For looks, a toy spider has a jointed left foreleg that reaches 60 to 75 mm ahead of its pivot and nods 25° once a turn. It fits on a beam along the pivot axis, whose end is 3.68 mm square with its flats at 45° to the leg's length, from 19 to 25.4 mm out from the toy's middle plane; springy barbs, 0.16 mm proud, follow directly. A link drives the leg. The link's 4.05 mm eye lies between 16.8 and 18.8 mm out, 1.9 mm behind the pivot and 5.9 mm below it, and pulls with 46 N at mid-stroke if the leg is held. The body's wall is 24.4 mm out, with an opening 9 mm wide round the pivot that is open downward. Children press the leg on by hand; 60,000 a year are needed.

The limb is flat, 2.2 mm thick, so a simple two-part mould in ABS can give it knee, ankle, ridges and a curved claw. It reaches about 67 mm from the pivot.

Only the hub needs depth. A boss of 7.4 mm goes through the body's opening and carries the square socket. Its last 3 mm are parallel and grip the beam. Behind them, 25.4 mm out, a step lets the beam's barbs open and latch.

The drive pin stands on an arm behind the hub, 6.2 mm from the pivot, and goes through the same opening. It is 3.8 mm thick and passes right through the link, with a tapered tip to find the eye. The arm ends 0.2 mm from the link, so the load has a lever of only 1.2 mm: 46 × 1.2 / 5.4 mm³ is 10 MPa.

A shallow collar on the hub's inner side faces the body's wall. The facets on the knee are decoration.

The part in CadQuery (millimetres):

```python
"""Front leg left. The origin is on the pivot axis, 27.3 mm out from the toy's middle plane; x runs to the rear, y up and z outward."""

import math
import cadquery as cq

FINE_DRAFT = 0.6  # ribs, bosses and bores
GAP = 0.2  # between faces that pass each other
BEAD = 0.2  # the beam's barbs, over the socket on each side
SEAT_L = 3  # length over which a socket grips
EJECTOR = (3.4, 0.1)  # round ejector mark on the claw: diameter, depth
LIMB_X = 27.3
LIMB_T = 2.2
HUB_R = 7.4
KNEE = (-18.5, 16.3, 6.6)
ANKLE = (-40.2, 14, 4.7)
LIMB_ARM = [(-0.5, 7), (-13.5, 18.5), (-22.5, 21.3), (-30.5, 19.3), (-39, 18.6), (-39, 10), (-21.5, 11.2), (-6.5, -3.3)]
LIMB_SHIN = [(-43.5, 18.3), (-50.5, 13), (-63, 6.3), (-62.6, 3.6), (-59.5, 2.4), (-54.5, 2.4), (-47, 6.5), (-40.5, 9.6)]
LIMB_CLAW = [(-54.7, 3), (-56.8, -2.5), (-58.2, -8.3), (-60.8, -11.4), (-64.2, -12.3), (-66.6, -10.2), (-66.2, -6.2), (-64.4, -1.3), (-63, 6)]
LIMB_RIDGES = [((-43.5, 15.8), (-61.3, 5.6)), ((-43, 13), (-59, 4.1))]
LIMB_RIM = [(-25.5, 18.9), (-30.5, 17.9), (-36.5, 17.4)]  # ridge from knee to ankle
LIMB_MARK = (-62.3, -6.6)
LIMB_COLLAR = (11.6, 1.2)  # on the inside of the hub: diameter, height
KNEE_FACETS = 10
LIMB_BOSS = 7.2
LEVER = (1.9, -5.9)  # pin that enters the link
LEVER_PIN = 3.8
BEAM_SQUARE = (3.6, 0.6)  # the socket for the beam, which is 0.08 thicker: across flats, corner radius
SOCKET_STEP = 3  # from the middle of the leg to the step that the barbs catch
BEAM_END = LIMB_X + LIMB_T / 2 - SOCKET_STEP
YOKE_X = (16.8, 18.8)  # inner and outer face of the link, from the toy's middle plane


def slope(angle):
    return math.tan(math.radians(angle))


def level(z, at=(0, 0)):
    """A workplane at height z."""
    return cq.Workplane("XY", origin=(*at, z))


def taper(d, start, end, at=(0, 0), angle=FINE_DRAFT):
    """A round boss or cored hole along z, d across at start and drafted toward end."""
    length = abs(end - start)
    return cq.Solid.makeCone(
        d / 2, d / 2 - length * slope(angle), length, cq.Vector(*at, start), cq.Vector(0, 0, math.copysign(1, end - start))
    )


def stroke(points, width):
    """A line of round-ended slots through the points."""
    sketch = cq.Sketch()
    for a, b in zip(points, points[1:]):
        angle = math.degrees(math.atan2(b[1] - a[1], b[0] - a[0]))
        sketch = sketch.push([((a[0] + b[0]) / 2, (a[1] + b[1]) / 2)]).slot(math.dist(a, b), width, angle)
    return sketch.clean()


def rounded(width, height, radius):
    """A rectangle with round corners, turned by 45 degrees."""
    return cq.Sketch().rect(width, height, 45).vertices().fillet(radius)


def flare(width, height, radius, start, end, angle):
    """A rounded rectangular hole along z that widens from start toward end."""
    grow = abs(end - start) * slope(angle)
    mouth = rounded(width + 2 * grow, height + 2 * grow, radius + grow)
    return (
        level(start)
        .placeSketch(rounded(width, height, radius), mouth.moved(cq.Location(cq.Vector(0, 0, end - start))))
        .loft(ruled=True)
    )


inner, step, (square, corner) = YOKE_X[1] + GAP - LIMB_X, BEAM_END - LIMB_X, BEAM_SQUARE

leg = cq.Workplane("XY").polyline(LIMB_ARM).close().extrude(LIMB_T)
claw = level(0.2).moveTo(*LIMB_CLAW[0]).spline(LIMB_CLAW[1:], includeCurrent=True).close().extrude(LIMB_T - 0.4)
shin = cq.Sketch().polygon([*LIMB_SHIN, LIMB_SHIN[0]]).vertices().fillet(1)
leg = leg.union(claw).union(level(-0.2).placeSketch(shin).extrude(LIMB_T + 0.4))
for ridge in LIMB_RIDGES:
    leg = leg.union(level(-0.55).placeSketch(stroke(ridge, 1.3)).extrude(LIMB_T + 1.1))
leg = leg.union(level(-0.25).placeSketch(stroke(LIMB_RIM, 1.2)).extrude(LIMB_T + 0.5))
leg = leg.cut(level(LIMB_T - 0.2 - EJECTOR[1], LIMB_MARK).circle(EJECTOR[0] / 2).extrude(0.2 + EJECTOR[1]))

for (*at, r), proud in ((KNEE, 0.4), (ANKLE, 0.7), ((0, 0, HUB_R), 1)):
    leg = leg.union(taper(2 * r, LIMB_T / 2, LIMB_T + proud, at, 4))
    leg = leg.union(taper(2 * r, LIMB_T / 2, -proud, at, 4))

leg = leg.union(level(LIMB_T + 0.4, KNEE[:2]).polygon(KNEE_FACETS, 2 * (KNEE[2] - 1.7)).extrude(1.4, taper=58))
leg = leg.cut(taper(2 * KNEE[2] - 4.6, -0.4, 1.4, KNEE[:2], 45))

leg = (
    leg.cut(taper(2 * HUB_R - 2.6, LIMB_T + 1, LIMB_T, angle=10))
    .union(taper(LIMB_BOSS + 0.4, LIMB_T, LIMB_T + 0.8, angle=10))
    .union(taper(LIMB_COLLAR[0], -1, -1 - LIMB_COLLAR[1], angle=4))
    .cut(taper(LIMB_COLLAR[0] - 2, -1 - LIMB_COLLAR[1], -1, angle=4))
    .union(taper(LIMB_BOSS + 0.2, -1, inner))
)

# arm behind the hub
arm_l = LIMB_T / 2 - inner
arm_w = LEVER_PIN + 0.3
arm_end = stroke([(0, 0), LEVER], arm_w - 2 * arm_l * slope(FINE_DRAFT))
arm = (
    level(LIMB_T / 2)
    .placeSketch(stroke([(0, 0), LEVER], arm_w), arm_end.moved(cq.Location(cq.Vector(0, 0, -arm_l))))
    .loft(ruled=True)
)
pin = level(inner, LEVER).circle(LEVER_PIN / 2).extrude(YOKE_X[0] - 0.6 - LIMB_X - inner).faces("<Z").chamfer(0.6)
leg = leg.union(arm).union(pin)

leg = (
    leg.cut(level(step - SEAT_L).placeSketch(rounded(square, square, corner)).extrude(SEAT_L))
    .cut(flare(square, square, corner, step - SEAT_L, inner, FINE_DRAFT))
    .cut(flare(square, square, corner, inner + 0.6, inner, 45))  # lead-in
    .cut(flare(square + 2 * BEAD + 0.3, square + 0.2, corner + 0.1, step, LIMB_T + 1, FINE_DRAFT))
)

result = leg
```
